- Steering stop for a swivelling drive unit: the part turns with the motor and meets two fixed stops, 95° to either side.
- Datum: the steering axis, and the top of the motor's flange as z = 0.
- Motor: flange 222 mm in diameter, body above it 175. Six M10 screws at radius 100, every 60°, with one at the part's middle; the part may share some of them.
- Fixed stops: from radius 113 outward, z -2.5 to 9.5. Their faces lie 12 mm beyond the radial lines at ±95°.
- Fixed screw heads, which the part must pass: from radius 129 outward, up to z 7.5.
- Load: 490 N m of steering torque.
- 150 a year.

The motor's flange already turns and has strong screws, so the stop becomes a flat plate under three of them. It is laser-cut from 10 mm S355.

Its body is a ring segment from radius 88.5, 1 mm off the motor, to the flange's edge at 111. It spans three screws, 120° apart end to end, and has 11 mm holes for them. From its middle a nose points outward. The nose is 24 mm wide, because the stops' faces lie 12 mm off the radial lines, so it lands on them flat at 95°.

The nose ends at radius 127. That passes the screw heads with about 1.5 mm to spare and overlaps the stops by 14. The torque gives 490 / 0.12 = 4.1 kN there. The nose's corners are rounded by 2 mm, which leaves a flat contact of 12 x 9.5 mm; it sees 36 MPa. At its root the nose bends with 4.1 kN x 9 mm, or about 38 MPa, so a hard knock has plenty in reserve.

The part in FreeCAD (millimetres):

```python
"""Stop arm. It lies on the traction motor's flange under three of its screws; its nose points to -y."""

import math
import FreeCAD as App
import Part
from FreeCAD import Vector

UP = Vector(0, 0, 1)
CLEAR = {3: 3.2, 4: 4.5, 5: 5.5, 6: 6.6, 8: 9, 10: 11, 12: 13.5, 16: 17.5}
MOTOR_BOLT_R = 100
MOTOR_FLANGE = (222, 22)
MOTOR_D = 175
STOP_ARM = (127, 24, 10)


def polar(radius, angle, centre=(0, 0)):
    return (centre[0] + radius * math.cos(math.radians(angle)), centre[1] + radius * math.sin(math.radians(angle)))


def ring_of(radius, count, first=0, centre=(0, 0)):
    return [polar(radius, first + 360 * k / count, centre) for k in range(count)]


MOTOR_BOLTS = ring_of(MOTOR_BOLT_R, 6, 30)

reach, width, thickness = STOP_ARM

sector = Part.makeCylinder(MOTOR_FLANGE[0] / 2, thickness, Vector(0, 0, 0), UP, 338 - 202)
sector.rotate(Vector(0, 0, 0), UP, 202)

nose = Part.makeBox(width, reach - MOTOR_BOLT_R, thickness, Vector(-width / 2, -reach, 0))
upright = [e for e in nose.Edges if abs(e.CenterOfMass.z - thickness / 2) < 0.01]
nose = nose.makeFillet(2, upright)

arm = sector.fuse(nose).removeSplitter()
arm = arm.cut(Part.makeCylinder(MOTOR_D / 2 + 1, thickness + 2, Vector(0, 0, -1)))
for x, y in MOTOR_BOLTS[3:]:
    arm = arm.cut(Part.makeCylinder(CLEAR[10] / 2, thickness + 2, Vector(x, y, -1)))

result = arm.removeSplitter()
Part.show(result)
```
